Please design the deck that bridges the middle of a pool robot's hull and guides its pump jet out of the top. Datum: the pump's axis, and the hull's top edge as height 0.

- Hull walls: 322 mm apart inside. A side cover is screwed on at each end, at x ±180, height −0.5, with a 3.5 x 13 thread-forming screw.
- Propeller: 67.5 mm across, between −18.5 and −38.5. Fingers must not reach it.
- Baskets: inner rims start at y ±46.5, slope down 5° outward and need support. Basket walls stand at y ±55.
- Two catches: feet 22 x 22 x 2.2, centred at x ±122, sliding 7.5 inward, each over a 6 x 8 ball plunger and under a flush plate of 62 x 44 x 2 at x ±121.
- Lid tongues, 44 long, at x ±103, y ±27, reach down to −1.5.

Suction is 5 kPa; a hand may press with 100 N. Air must escape as the robot sinks. Sun and chlorine. 20,000 a year.

The deck has to be a beam, a duct and a guard at once, so I mould it in one piece but for a cage, in ASA for the sun.

Suction of 5 kPa on a width of 92 over 322 mm gives a moment of 6 N·m. Two unbroken skirts, reaching 32 mm down, carry it at about 10 MPa even without the plate. A hand's 100 N in the middle adds 8 N·m; the 14 N·m together make about 24 MPa, and ASA yields at some 45 MPa. The skirts' roots are rounded. They stop 3.6 mm short of the hull's walls, and with two 3 mm holes in the plate this lets the air out.

The duct narrows from 70.8 to 70 mm, which leaves the blades at least 1.2 mm. The grille's bars are 1.6 wide with radial gaps of up to 6.7 mm, too narrow for a 12 mm finger. The mould's halves meet under it.

The grille guards the top alone: with a basket lifted out, fingers would reach the propeller 3 mm above the duct's mouth. So a cage hangs under the mouth, with 30 upright bars at most 6.6 mm apart and a ring round their feet, as wide inside as the duct. That ring would lock the deck in its mould, so the cage is a second ASA moulding, welded to the duct's lip. It is 20 mm deep and ends 4 mm above the motor box, whose top is at −65.5: too little for a finger, but room for the deck to sag under a hand. The water has about 4000 mm² between the bars and under the ring, against 3850 in the duct.

Ledges 5 mm wide slope with the baskets' rims. Wells hold the catches, their plates and plungers, and four slots take the tongues. A side pin at each end forms the hole for the cover's screw.

The model, in CadQuery, with the cage welded on:

```python
"""Deck. The hull's top edge, height 0 in the brief, is at z = 213.5 here."""

import math
import cadquery as cq

WALL = 2.5
DRAFT, FINE_DRAFT, BORE_DRAFT = 1, 0.6, 0.55
RUN = 0.3  # running play of moulded pieces, on the diameter
SMALL_PILOT = 2.8
GATE_WELL, GATE_WELL_D = 0.7, 12  # room for a gate's scar, where another piece lies close
ROOT_R = 1.2  # in the inside corners of loaded mouldings
PRESS = 0.1
COVER_X = 179.8
DECK_SCREW_Z = 213
HULL_X = 161
HULL_Z = 20.5
HULL_TOP = 213.5
HULL_DRAFT = 0.75
RIM_SLOPE = 5
THIN = 2
DECK_Z, DECK_X, DECK_Y = HULL_TOP + WALL, 176, 46
DECK_SKIRT = 32  # two unbroken skirts carry the deck from wall to wall against the pump's suction
LEDGE_W = 5  # under each basket's inner rim
AIR_GAP, AIR_HOLE_D, AIR_HOLES = 3, 3, [(55, 20), (-55, -20)]  # at the skirts' ends, and through the deck under the lids: the air leaves as the robot sinks
DUCT_D, DUCT_Z, DUCT_WALL = 70, 172, 2
GRILLE_Z, GRILLE_T, GRILLE_HUB_D, GRILLE_RINGS, SPOKES, BAR_W = 204, 3, 24, (39, 55), 18, 1.6
CAGE_Z, CAGE_BARS, CAGE_GRIP = 152, 30, 3  # its foot, 4 mm above the motor box, and how far its bars reach up the duct's outside
LUG_D, LUG_X, LUG_HOLE_X = 8, 166, 168.3
CLIP_X, CLIP_L, CLIP_W = 121, 62, 44
DECK_GROOVE_X, DECK_GROOVE_W, DECK_GROOVE_DEPTH = 156, 3, 1
SLOT_X, SLOT_Y, SLOT_L, SLOT_W, SLOT_DEPTH = 103, 27, 64, 5, 7
CATCH_X = 121
NOSE_T = 2.2
CATCH_TRAVEL = 7.5
FOOT_X, FOOT_L, FOOT_W, FOOT_Z = 122, 22, 22, DECK_Z - THIN - NOSE_T
WELL_X, WELL_Z = FOOT_X - CATCH_TRAVEL / 2, FOOT_Z - RUN
PLUNGER_D = 6
PLUNGER_L = 8
PLUNGER_BOSS_D = 9


def at_z(z):
    return cq.Workplane("XY", origin=(0, 0, z))


def tan(degrees):
    return math.tan(math.radians(degrees))


def pairs(*places):
    """Each place and its mirror image."""
    return [(s * a, b) for a, b in places for s in (1, -1)]


def slabs(z, length, width, r, places, depth, draft=0):
    """Slabs with corners of radius r, from z down; they narrow by the draft as they go."""
    sketch = cq.Sketch().rect(length, width)
    if r:
        sketch = sketch.vertices().fillet(r)
    slab = at_z(z).placeSketch(sketch).extrude(-depth, taper=draft).val()
    return cq.Workplane("XY").pushPoints(places).eachpoint(lambda loc: slab.moved(loc))


def recesses(floor, top, length, width, r, places):
    """Tools for recesses of the given size at the floor, which widen by the fine draft up to the top."""
    grow = (top - floor) * tan(FINE_DRAFT)
    return slabs(top, length + 2 * grow, width + 2 * grow, r + grow if r else 0, places, top - floor, FINE_DRAFT)


def spokes(z, count, inner, outer, width, height, draft=0):
    return at_z(z).polarArray((inner + outer) / 2, 0, 360, count).rect(outer - inner, width).extrude(height, taper=draft)


def rim_z(y):
    """The hull's top edge, on which the baskets' rims lie."""
    return HULL_TOP - (y - DECK_Y) * tan(RIM_SLOPE)


def hull_x(z):
    return HULL_X + (z - HULL_Z) * tan(HULL_DRAFT)


def deck_recesses():
    """For the catch plates, the lids' tongues and the catches' feet: size, places and floor."""
    return [
        ((CLIP_L + 0.6, CLIP_W + 0.6, 2), pairs((CLIP_X, 0)), DECK_Z - THIN),
        ((SLOT_L, SLOT_W, 1), pairs((SLOT_X, SLOT_Y), (SLOT_X, -SLOT_Y)), DECK_Z - SLOT_DEPTH),
        ((FOOT_L + CATCH_TRAVEL, FOOT_W + RUN, 0), pairs((WELL_X, 0)), WELL_Z),
    ]


r = DUCT_D / 2
ledge_x = hull_x(HULL_TOP) - WALL - 2 * RUN
deck = at_z(HULL_TOP).box(2 * DECK_X, 2 * DECK_Y, WALL, centered=(True, True, False))
skirt_places = [(0, s * (DECK_Y - THIN / 2)) for s in (1, -1)]
deck = deck.union(slabs(HULL_TOP - WALL, 2 * (ledge_x - AIR_GAP), THIN, 0, skirt_places, DECK_SKIRT - WALL, FINE_DRAFT))
edge = DECK_Y + LEDGE_W
ledge = [(DECK_Y - THIN, HULL_TOP), (DECK_Y, HULL_TOP), (edge, rim_z(edge)), (edge, HULL_TOP - WALL), (DECK_Y - THIN, HULL_TOP - WALL)]
for s in (1, -1):
    deck = deck.union(
        cq.Workplane("YZ", origin=(-ledge_x, 0, 0)).polyline([(s * y, z) for y, z in ledge]).close().extrude(2 * ledge_x)
    )
for s in (1, -1):
    for y, z in ((DECK_Y - THIN, HULL_TOP), (DECK_Y, HULL_TOP - WALL)):  # the skirt's roots
        deck = deck.edges("|X").edges(cq.selectors.NearestToPointSelector((0, s * y, z))).fillet(ROOT_R)

deck = deck.union(
    at_z(HULL_TOP)
    .pushPoints(pairs((WELL_X, 0)))
    .circle((PLUNGER_BOSS_D + 1) / 2)
    .extrude(WELL_Z - PLUNGER_L - THIN - HULL_TOP, taper=DRAFT)
)
for (length, width, corner), places, floor in deck_recesses():
    deck = deck.union(
        slabs(HULL_TOP, length + 2 * THIN, width + 2 * THIN, corner + THIN, places, HULL_TOP - floor + THIN, DRAFT)
    )
for size, places, floor in deck_recesses():
    deck = deck.cut(recesses(floor, DECK_Z, *size, places))
scars = [(s * (CATCH_X - CATCH_TRAVEL / 2), s * FOOT_W / 2) for s in (1, -1)]  # the catches' gates run here
deck = deck.cut(recesses(WELL_Z, DECK_Z - THIN, CATCH_TRAVEL + 4, 2 * GATE_WELL + RUN, 0.5, scars))
deck = deck.cut(
    recesses(DECK_Z - THIN, DECK_Z, 2 * GATE_WELL + RUN, GATE_WELL_D / 2, 0.5, pairs((CLIP_X + CLIP_L / 2, 0)))
)  # and those of their plates lie here
deck = deck.cut(
    at_z(WELL_Z)
    .pushPoints(pairs((WELL_X, 0)))
    .circle((PLUNGER_D - PRESS) / 2 + PLUNGER_L * tan(BORE_DRAFT))
    .extrude(-PLUNGER_L, taper=BORE_DRAFT)
)
deck = deck.cut(slabs(DECK_Z, DECK_GROOVE_W, CLIP_W, 1, pairs((DECK_GROOVE_X, 0)), DECK_GROOVE_DEPTH))
deck = deck.cut(at_z(DECK_Z).pushPoints(AIR_HOLES).circle(AIR_HOLE_D / 2).extrude(-WALL))
for s in (1, -1):
    lug = cq.Workplane("YZ", origin=(s * LUG_X, 0, DECK_SCREW_Z)).circle(LUG_D / 2).extrude(s * (COVER_X - LUG_X))
    web = cq.Workplane("YZ", origin=(s * LUG_X, 0, DECK_SCREW_Z + WALL / 2)).rect(LUG_D, WALL).extrude(s * (DECK_X - LUG_X))
    pilot = cq.Workplane("YZ", origin=(s * COVER_X, 0, DECK_SCREW_Z)).circle(SMALL_PILOT / 2).extrude(s * (LUG_HOLE_X - COVER_X))
    deck = deck.union(lug).union(web).cut(pilot)

# The duct, with its grille
deck = deck.cut(at_z(DECK_Z).circle(r + 1).extrude(-WALL))
duct = [
    (r + 0.4, DUCT_Z),
    (r, GRILLE_Z),
    (r, GRILLE_Z + GRILLE_T),
    (r + 0.3, DECK_Z),
    (r + 3, DECK_Z),
    (r + 3, HULL_TOP),
    (r + DUCT_WALL + 0.4, DUCT_Z),
]
duct_profile = (
    cq.Sketch()
    .polygon(duct + duct[:1])
    .vertices("<Y")
    .fillet(0.8)
    .reset()
    .vertices(cq.selectors.NearestToPointSelector((r + 0.3, DECK_Z, 0)))
    .fillet(1.5)
    .reset()
)
deck = deck.union(cq.Workplane("XZ").placeSketch(duct_profile).revolve(360, (0, 0, 0), (0, 1, 0)))
deck = deck.union(at_z(GRILLE_Z).circle(GRILLE_HUB_D / 2).extrude(GRILLE_T))
for d in GRILLE_RINGS:
    deck = deck.union(at_z(GRILLE_Z).circle((d + BAR_W) / 2).circle((d - BAR_W) / 2).extrude(GRILLE_T))
deck = deck.union(spokes(GRILLE_Z, SPOKES, GRILLE_HUB_D / 2 - 1, r + 1, BAR_W, GRILLE_T))

# The cage that keeps fingers out of the duct's mouth: moulded by itself, its bars stepped to take the duct's lip, and welded on
deck = deck.union(spokes(CAGE_Z + 1, CAGE_BARS, r + 0.8, r + 4, THIN, DUCT_Z + CAGE_GRIP - CAGE_Z - 1, FINE_DRAFT))
deck = deck.union(at_z(CAGE_Z).circle(r + 4.4).circle(r + 0.4).extrude(THIN))

result = deck
```
